This is one side of a two-piece cover that keeps rain and spray off a drone's motor mount while letting cooling air through; 4,000 are needed a year. Taking the crossing of rotor axis and arm axis as datum (x outboard, z up, mm), it meets its opposite half on the upright plane through the arm, where 3.5 mm tapping screws enter that half at (x -112, z -36) and (73, 24), and it surrounds a 50 mm arm tube, a mount 60 × 108 reaching z = 33 with a motor flange above it to 43, and half of a finned controller 74 wide from x = -154 to -88 and z = 35 to 65. Flange and controller stand on a 2 mm tray, which lies on the mount and runs out under the controller at its full width. A 150 mm motor can spins from z = 50 up, and a lip on the mount's foot, 26 to 29 from the joint plane, lies 2.6 mm above a bracket's flat top at z = -36, to hold the cover's floor between them. On that bracket, and up through the floor, stand a hose valve with a 22 mm collar, on the joint plane at x = 49, and on two of the drone's four arms an aerial's 10 mm nut at x = 59, 17.5 from the joint on this half's side.

The cover carries no load but stands in sun and spray, so it is ASA with a 2 mm wall. It is moulded with the joint plane as the parting, so both tool halves pull straight across the arm; faces along the pull have 0.75° of draft.

The deck stops at z = 49, 1 mm under the spinning can. Its opening is 138 mm across, so the 150 mm can overhangs the edge by 6 mm all round and throws water outside it. A window at the inboard end lets the controller's end stand out, so that air enters between its fins, and a small slot in the flank lets in more.

The floor's inner edge slides under the lip on the mount's foot and is held from below by the bracket, which spares screws there. Only two screws close the cover. Their heads seat 4 mm from the joint; the outboard one is reached down a cored well. A collar with 0.3 mm of play closes round the arm.

CAD program (build123d, mm):

```python
"""Pod shell right."""

import math
from functools import cache
from build123d import *

DRAFT, SHUT_OFF = 0.75, 3.5  # of the mouldings, and of their windows' edges
TAPER = math.tan(math.radians(DRAFT))
TUBE_D = 50
MOUNT_L = 60
MOUNT_TOP = 33
TRAY_T = 2
ESC_HALF = 37
ESC_H = 30
ESC_R = 8
TRAY_TOP = MOUNT_TOP + TRAY_T
POD_WALL, POD_FLOOR, POD_DECK, POD_MOUTH_R = 2, -36, 49, 69
POD_ROWS = [  # height, half outline from the outboard end
    (POD_FLOOR, [(72, 24), (48, 38), (0, 42), (-55, 42), (-92, 36)]),
    (-12, [(83, 26), (56, 70), (0, 84), (-55, 68), (-92, 46)]),
    (28, [(86, 26), (58, 72), (0, 86), (-55, 70), (-92, 48)]),
    (POD_DECK, [(78, 24), (56, 58), (0, 79), (-55, 62), (-92, 46)])]
COWL_R, COWL_ROWS = 12, [  # the rounded cowl over the speed controller, by points that lie COWL_R under its skin
    (-10, [(-92, 22), (-104, 22), (-113, 12)]), (28, [(-92, 45), (-119, 45), (-126, 38)]),
    (50, [(-93, 45), (-119, 45), (-126, 38)]), (60, [(-100, 39), (-118, 39), (-124, 33)])]
COLLAR_R, COLLAR_X = 34, (-139, -84)
POD_SCREWS = [(-112, -36), (73, 24)]
POD_SCREW_SEAT = 4
POD_SLOT = (-38, 35, 7, 13)  # an air slot in each flank: x, z and size
FEET_HALF = 26
UP, DOWN = (Align.CENTER, Align.CENTER, Align.MIN), (Align.CENTER, Align.CENTER, Align.MAX)
PX = (1, 0, 0)
PY = (0, 1, 0)
NY = (0, -1, 0)
PZ = (0, 0, 1)


def sin(degrees):
    return math.sin(math.radians(degrees))


def facing(point, way):
    """A place whose z axis points that way."""
    return Location(Plane(point, z_dir=way))


def drill(places, d, depth):
    """Holes that go in against the z axis of each place."""
    with Locations(*places):
        Cylinder(d / 2, depth, align=DOWN, mode=Mode.SUBTRACT)


def post(places, d, height, mode=Mode.ADD):
    with Locations(*places):
        Cylinder(d / 2, height, align=UP, mode=mode)


def outline(points, plane=Plane.XY, r=0):
    """A polygon on a plane. A third number in a point is that corner's own radius."""
    turning = sum(a[0] * b[1] - a[1] * b[0] for a, b in zip(points, [*points[1:], points[0]]))
    with BuildSketch(plane) as sketch:
        Polygon(*[p[:2] for p in (points if turning > 0 else points[::-1])], align=None)
        for x, y, radius in [(*p, r)[:3] for p in points]:
            if radius:
                fillet(sketch.vertices().sort_by_distance((x, y))[0], radius)
    return sketch.sketch


def inset(points, by):
    """A convex outline, drawn in on all sides."""
    corners = [Vector(p) for p in points]
    middle = sum(corners, Vector()) / len(corners)
    normals = [(b - a).cross(Vector(PZ)).normalized() for a, b in zip(corners, corners[1:] + corners[:1])]
    normals = [n if n.dot(middle - c) > 0 else -n for n, c in zip(normals, corners)]
    return [tuple(c + (m + n) * by / (1 + m.dot(n)))[:2] for c, m, n in zip(corners, normals[-1:] + normals, normals)]


def skin(rows, r, wall, rises, lean=0):
    """A faceted body through rows of (height, outline), with blended corners. With a wall it is the room inside, whose rows
    rise by these shares of the wall. With a lean its floor and roof close in toward +y."""
    leans = [lean, *[0] * (len(rows) - 2), -lean]
    planes = [Plane(Pos(0, 0, z + rise * wall) * Rot(angle, 0, 0)) for (z, points), rise, angle in zip(rows, rises, leans)]
    return Solid.make_loft([outline(inset(points, wall), plane, max(r - wall, 1)).wire() for (z, points), plane in zip(rows, planes)], ruled=True)


def boss(places, d, height, mode=Mode.ADD):
    """Moulded posts or cored holes, of that diameter at each place. They widen against its z axis."""
    with Locations(*places):
        Cone(d / 2 + height * TAPER, d / 2, height, align=DOWN, mode=mode)


def pebble(points, r):
    """The smallest convex body round these points, grown by that radius."""
    with BuildPart() as part:
        ConvexPolyhedron(points)
        offset(amount=r, kind=Kind.ARC)
    return part.part


def past_seam(half):
    """Half an outline, run on over the seam with draft at both ends."""
    (x0, y0), (x1, y1) = half[0], half[-1]
    return [(x0 + (y0 + 20) * TAPER, -20), *half, (x1 - (y1 + 20) * TAPER, -20)]


def pod_body(wall):
    """The half toward +y."""
    end, root = COLLAR_X
    with BuildPart() as part:
        add(skin([(z, past_seam(half)) for z, half in POD_ROWS], 8, wall, (1, 0.7, -0.2, -1), DRAFT))
        add(pebble([(x, y, z - (z > 0 or -1) * y * TAPER) for z, half in COWL_ROWS for x, y in past_seam(half)], COWL_R - wall))
        with Locations(facing((end, 0, 0), PX)):
            Cone(TUBE_D / 2 + 0.2 + POD_WALL - wall, COLLAR_R - wall, root - end + wall, align=UP)
        split(bisect_by=Plane.XZ, keep=Keep.BOTTOM)
    return part.part


def notch(low, high, depth):
    """It opens toward the seam."""
    return [(low - depth * sin(SHUT_OFF), -1), (high + depth * sin(SHUT_OFF), -1), (high, depth, ESC_R / 2), (low, depth)]


@cache
def pod_room():
    """The inside of a half, with its openings for arm, motor, speed controller and air, and in the floor for the mount's feet and the bracket's fittings."""
    with BuildPart() as part:
        add(pod_body(POD_WALL))
        post([facing((COLLAR_X[0] - 5, 0, 0), PX)], TUBE_D + 0.6, 15)
        post([(0, 0, POD_DECK - 5)], 2 * POD_MOUTH_R, 12)
        window = [(y, z, *r) for z, y, *r in notch(MOUNT_TOP - 0.4, TRAY_TOP + ESC_H + 0.4, ESC_HALF + 0.4)]
        extrude(outline(window, Plane.YZ.offset(COLLAR_X[0] - 3)), 20)
        floor = [(-MOUNT_L / 2 - 2, -1), (67.3, -1), (66, 20), (58, FEET_HALF + 0.2), (-MOUNT_L / 2 - 0.2, FEET_HALF + 0.2)]
        extrude(outline(floor, Plane.XY.offset(POD_FLOOR - 4)), POD_WALL + 5)
        with BuildSketch(Plane.XZ.offset(-POD_MOUTH_R + 6)):
            with Locations(POD_SLOT[:2]):
                RectangleRounded(*POD_SLOT[2:], 2.5)
        extrude(amount=-14, taper=SHUT_OFF)
    return part.part


def pod_wells(seat, d):
    """Cored from outside, down to a seat at that distance from the seam."""
    with BuildPart() as part:
        boss([facing((x, seat, z), NY) for x, z in POD_SCREWS[1:]], d, 70)
    return part.part


def pod_half(seat, hole):
    (ear_x, ear_z), (x, z) = POD_SCREWS
    with BuildPart() as pillar:
        boss([facing((x, 0, z), NY)], 10.6, 70)
        add(pod_body(0), mode=Mode.INTERSECT)
    with BuildPart() as part:
        add(pod_body(0))
        boss([facing((ear_x, seat, ear_z), PY)], 7.4, seat)
        extrude(outline([(ear_x + s * 1.2, ear_z + rise) for s, rise in ((-1, 0), (1, 0), (1, 12), (-1, 12))], Plane.XZ), -seat, taper=DRAFT)
        add(pod_room(), mode=Mode.SUBTRACT)
        add(pillar.part)
        add(pod_wells(seat, 7), mode=Mode.SUBTRACT)
        drill([facing((x, 0, z), NY) for x, z in POD_SCREWS], hole, seat)
    return part.part


@cache
def make_pod_shell_right():
    return mirror(pod_half(POD_SCREW_SEAT, 3.8), Plane.XZ)


result = make_pod_shell_right()
```
